- End piece for the piston rod of a hydraulic lift cylinder. When the gland is slipped over the rod, its seal and wiper must not be cut by a sharp edge.
- Rod: 45 mm diameter, hard-chromed. Its end has a recess 22 mm wide and 6 mm deep, with an M16 thread on the axis below.
- The seal's lip is about 44.4 mm wide when free, the wiper's 44.7.
- A plate lies on top of the part. An M16 screw passes through both into the rod.
- It carries the cylinder's full push in compression, up to 60 kN.
- It must stay on the rod while the plate is off.
- 600 a year.

With the lead-in as a separate ring, the rod needs no cone of its own. The ring is turned from quenched and tempered 42CrMo4 bar and blackened.

The ring is 45 mm in diameter and 8 mm high, flush with the rod. Over its upper 4 mm it tapers by 1.4 mm in radius, about 20°, down to 42.2 mm. That is narrower than either lip, so both ride up without touching an edge.

Below, a 22.1 mm spigot presses into the 22 mm recess and keeps the ring centred and in place. It is 5 mm long, 1 less than the recess, so the load passes through the broad shoulder and not the spigot.

The 17.5 mm bore clears the screw. The top face keeps about 1,130 mm², so 60 kN gives 53 MPa.

The part in CadQuery (millimetres):

```python
"""Rod tip. Pressed into the top of a rod, it leads the gland's seal and wiper on."""

import cadquery as cq

CLEAR = {3: 3.4, 4: 4.5, 5: 5.5, 6: 6.6, 8: 9, 10: 11, 12: 13.5, 16: 17.5}  # ISO 273, medium
ROD_D = 45
LEAD_IN, LEAD_IN_STEP = 4, 1.4  # cones of 20 degrees for the seals, ISO 5597
ROD_TIP_H = 8
ROD_TIP_PILOT = (22, 6)

pilot, depth = ROD_TIP_PILOT
pilot_r = pilot / 2 + 0.05
bore_r = CLEAR[16] / 2

result = (
    cq.Workplane("XZ")
    .polyline([
        (pilot_r - 1, 1 - depth),
        (pilot_r, 2 - depth),
        (pilot_r, 0),
        (ROD_D / 2, 0),
        (ROD_D / 2, ROD_TIP_H - LEAD_IN),
        (ROD_D / 2 - LEAD_IN_STEP, ROD_TIP_H),
        (bore_r + 0.5, ROD_TIP_H),
        (bore_r, ROD_TIP_H - 0.5),
        (bore_r, 1.5 - depth),
        (bore_r + 0.5, 1 - depth),
    ])
    .close()
    .revolve(360, (0, 0, 0), (0, 1, 0))
)
```
